The aluminium floor of a heated outdoor cabinet needs insulating between its frame beams. Seen from above, x and y from the cabinet's middle:

- free bays between beams and a cable trough: y -508 to 150, and y 190 to 580;
- foot plates begin at x ±575;
- drain holes, 10 mm, at x ±450 and y -340, -15 and 385; water on the floor must find them, and their plugs must stay in reach;
- cables lie on top, and a belt runs 47 mm above the floor's top;
- inside 10 to 35 °C, outside down to -15 °C.

One shape for all bays is preferred. 60 cabinets a year.

One mat size covers both bays. The longer bay is 658 mm and takes two mats of 320 mm, with 5 mm between them; the shorter one, 390 mm, takes one. At 1,140 mm wide they end 5 mm short of the foot plates.

Each mat is centred on a pair of drains, so all three have the same two holes at x ±450. The holes are 30 mm across. That leaves a small sump round each 10 mm drain, and room to get at its plug. If the holes were closed all round, water in the gaps beside the mats could stand 15 mm deep before it ran over the foam to a drain. So each hole has a slot 10 mm wide, cut right through the foam from the hole to the nearer short end of the mat.

The mats are 15 mm foam, laid straight on the floor. With a conductivity of about 0.035 W/mK, one square metre passes some 2.3 W per kelvin, before surface effects. The cables on top still lie well below the belt. Laser cutting from sheet needs no die, which suits 180 pieces a year of so plain a shape.

The part in FreeCAD (millimetres):

```python
"""Floor insulation. Origin under the middle of the mat, on the floor's top."""

import FreeCAD as App
import Part
from FreeCAD import Vector

INSULATION_T = 15
FLOOR_MAT = (1140, 320)
DRAIN_X = 450
DRAIN_SLOT = 10  # width of the water's way from the mat's end to a drain
Z = Vector(0, 0, 1)

mat = Part.makeBox(*FLOOR_MAT, INSULATION_T, Vector(-FLOOR_MAT[0] / 2, -FLOOR_MAT[1] / 2, 0))
hole = Part.makeCylinder(30 / 2, INSULATION_T, Vector(DRAIN_X, 0, 0))
slot = Part.makeBox(
    FLOOR_MAT[0] / 2 - DRAIN_X, DRAIN_SLOT, INSULATION_T, Vector(DRAIN_X, -DRAIN_SLOT / 2, 0)
)
drain = hole.fuse(slot)
for angle in (0, 180):
    mat = mat.cut(drain.rotated(Vector(0, 0, 0), Z, angle))

result = mat.removeSplitter()
Part.show(result)
```
